Design the magnet body of a spring-applied motor brake, 5,000 a year. Zero is its seat on the rear shield; plus is toward the armature.

- Shield: a 63 h7 hub centres the body from +1.5 to +7.5; below that it grows to 64.3 mm. Three M5 threads lie on a 127 mm circle at 30, 150 and 270 degrees, in bosses that leave 116 mm clear inside. The shield's floor is at -8.
- Frame bore: 138 mm.
- Coil: 80.4 to 103.6 mm across, 17 mm high, 700 turns, 0.78 A when hot. Its socket, 7.4 mm wide and 5.8 mm deep, sits at the top, at a radius of 59.5 mm.
- Pole face: at +16. The armature starts 0.2 mm off, and must still be drawn in from 0.4 mm against 936 N.
- Nine springs, 8 mm across and 13.5 mm long when fitted, and three M4 posts share a 115 mm circle at 30 degree steps. The posts are at 45, 165 and 285 degrees.

The body is the magnet's iron path, so it is mild steel, turned from thick tube, milled and zinc plated. A groove from 80 to 104 mm, 18 mm deep, takes the coil. It leaves pole faces of about 1,700 and 3,060 mm²; the armature's notches for the posts cut the second to a working 2,900 mm². With 546 ampere-turns across two 0.4 mm gaps they pull about 1,250 N before losses in the iron, against 936 N. The 5 mm web behind the coil then runs at about 1.5 T.

A flange of 136 mm, 4 mm thick, rests on the seat. Behind it the body is 115 mm, to pass between the bosses, and it ends 1 mm off the shield's floor. In front it is 126 mm, with 10 mm scallops that let the M5 heads down to the flange.

The bore centres on the hub over a short land of 63.05 mm and is relieved to 66 mm behind it. Spring pockets are 8.5 mm wide and 13.3 mm deep, the fitted length less the air gap.

The model, in build123d:

```python
"""Brake body; z = 0 is its back face, 7 mm behind the seat on the shield, and y points up."""

import functools
import math
from build123d import *

DRAFT = 1.5  # degrees, on die castings
LEAD_IN = 0.5
CORE_DRILL = {2.5: 2.05, 3: 2.5, 4: 3.3, 5: 4.2, 6: 5, 10: 8.5}
CLEAR_DRILL = {2.5: 2.9, 3: 3.4, 4: 4.5, 5: 5.5, 6: 6.6, 10: 11}
PITCH = {2.5: 0.45, 3: 0.5, 4: 0.7, 5: 0.8, 6: 1, 10: 1.5}
FLANGE_T = 18
FRAME_L = 173
FRAME_END_X = -FLANGE_T - FRAME_L
SPIGOT_L = 6
SHIELD_T = 8
BACK_X = FRAME_END_X - SHIELD_T
SHIELD_WEB = 6
SHIELD_HUB_D = 63
BRAKE_PCD = 127
BRAKE_SCREW_ANGLE = 30
BRAKE_D, BRAKE_BACK_D, BRAKE_BODY_L, BRAKE_FLANGE_D, BRAKE_FLANGE_T, BRAKE_BACK_GAP = 126, 115, 23, 136, 4, 1
BRAKE_BACK_X = BACK_X + SHIELD_WEB + BRAKE_BACK_GAP
BRAKE_FLANGE_AT = FRAME_END_X + SPIGOT_L - BRAKE_BACK_X
BRAKE_BORE, BRAKE_RELIEF_D, BRAKE_PILOT = SHIELD_HUB_D + 0.05, 66, (9, 15)
FIELD_BORE, FIELD_D, FIELD_DEPTH, FIELD_SLOT_W, FIELD_SLOT_H = 80, 104, 18, 8, 6
SCALLOP_D = 10
SPRING_PCD = 115
SPRING_POCKET_D = 8.5
SPRING_L = 13.5
SPACER_ANGLES = [45, 165, 285]
SPRING_ANGLES = [a + 30 * k for a in SPACER_ANGLES for k in (1, 2, 3)]
AIR_GAP = 0.2
SPACER_THREAD_L = 8


def lean(length, degrees=DRAFT):
    """How far a drafted wall leans over a length."""
    return length * math.tan(math.radians(degrees))


def polar(radius, degrees):
    return radius * math.cos(math.radians(degrees)), radius * math.sin(math.radians(degrees))


def half_section(points):
    """The face of (radius, z) points that a round piece is revolved from; a third number rounds that corner."""
    face = Face(Wire.make_polygon([p[:2] for p in points]))
    for r, z, radius in (p for p in points if len(p) == 3):
        face = face.fillet_2d(radius, face.vertices().sort_by_distance((r, z, 0))[:1])
    return Plane.XZ * face


def ring_section(bore, outside, z0, z1, edge=0.0):
    """Half section of a plain ring, with broken edges if asked."""
    a, b = bore / 2, outside / 2
    if not edge:
        return half_section([(a, z0), (b, z0), (b, z1), (a, z1)])
    return half_section([(a + edge, z0), (b - edge, z0), (b, z0 + edge), (b, z1 - edge), (b - edge, z1), (a + edge, z1), (a, z1 - edge), (a, z0 + edge)])


def drilled_depth(size, length):
    """Full-diameter depth of the core hole under a blind thread."""
    return length + 3 * PITCH[size]


@functools.cache
def tapped_hole(size, length):
    """A blind thread and its core hole, from z = 0 downward."""
    core, deep = CORE_DRILL[size] / 2, drilled_depth(size, length)
    with BuildPart() as hole:
        revolve(half_section([(0, 0), (size / 2, 0), (size / 2, -length), (core, -length), (core, -deep), (0, -deep - lean(core, 20))]), Axis.Z)
    return hole.part


DOWN = (Align.CENTER, Align.CENTER, Align.MAX)
BRAKE_PLACES = [polar(BRAKE_PCD / 2, BRAKE_SCREW_ANGLE + 120 * k) for k in range(3)]
SPACER_PLACES = [polar(SPRING_PCD / 2, a) for a in SPACER_ANGLES]
SPRING_PLACES = [polar(SPRING_PCD / 2, a) for a in SPRING_ANGLES]
BRAKE_BACK_PROFILE = [
    (BRAKE_BACK_D / 2 - LEAD_IN, 0), (BRAKE_BACK_D / 2, LEAD_IN), (BRAKE_BACK_D / 2, BRAKE_FLANGE_AT),
    (BRAKE_FLANGE_D / 2, BRAKE_FLANGE_AT), (BRAKE_FLANGE_D / 2, BRAKE_FLANGE_AT + BRAKE_FLANGE_T)]
BRAKE_FRONT_PROFILE = [
    (BRAKE_D / 2 - LEAD_IN, BRAKE_BODY_L), (BRAKE_D / 2, BRAKE_BODY_L - LEAD_IN), (BRAKE_D / 2, BRAKE_FLANGE_AT + BRAKE_FLANGE_T), (BRAKE_FLANGE_D / 2, BRAKE_FLANGE_AT + BRAKE_FLANGE_T)]
BRAKE_BORE_PROFILE = [
    (BRAKE_RELIEF_D / 2 + LEAD_IN, 0), (BRAKE_RELIEF_D / 2, LEAD_IN), (BRAKE_RELIEF_D / 2, BRAKE_PILOT[0]), (BRAKE_BORE / 2 + LEAD_IN, BRAKE_PILOT[0]),
    (BRAKE_BORE / 2, BRAKE_PILOT[0] + LEAD_IN), (BRAKE_BORE / 2, BRAKE_PILOT[1])]
BRAKE_MOUTH_PROFILE = [(BRAKE_BORE / 2 + 2 * LEAD_IN, BRAKE_BODY_L), (BRAKE_BORE / 2 + LEAD_IN, BRAKE_BODY_L - LEAD_IN), (BRAKE_BORE / 2 + LEAD_IN, BRAKE_PILOT[1])]

with BuildPart() as body:
    revolve(half_section([*BRAKE_BACK_PROFILE, *BRAKE_FRONT_PROFILE[-2::-1], *BRAKE_MOUTH_PROFILE, *BRAKE_BORE_PROFILE[::-1]]), Axis.Z)
    revolve(ring_section(FIELD_BORE, FIELD_D, BRAKE_BODY_L - FIELD_DEPTH, BRAKE_BODY_L), Axis.Z, mode=Mode.SUBTRACT)
    with Locations(*BRAKE_PLACES):
        Hole(CLEAR_DRILL[5] / 2)
    with Locations((0, 0, BRAKE_BODY_L)):
        with Locations(*SPRING_PLACES):
            Cylinder(SPRING_POCKET_D / 2, SPRING_L - AIR_GAP, align=DOWN, mode=Mode.SUBTRACT)
        with Locations(*SPACER_PLACES):
            add(tapped_hole(4, SPACER_THREAD_L), mode=Mode.SUBTRACT)
        with Locations(*BRAKE_PLACES):
            Cylinder(SCALLOP_D / 2, BRAKE_BODY_L - BRAKE_FLANGE_AT - BRAKE_FLANGE_T, align=DOWN, mode=Mode.SUBTRACT)
        with Locations((0, (FIELD_BORE + FIELD_D) / 4)):  # the seat of the coil's socket
            Box(FIELD_SLOT_W, BRAKE_D / 4, FIELD_SLOT_H, align=(Align.CENTER, Align.MIN, Align.MAX), mode=Mode.SUBTRACT)

result = body.part
```
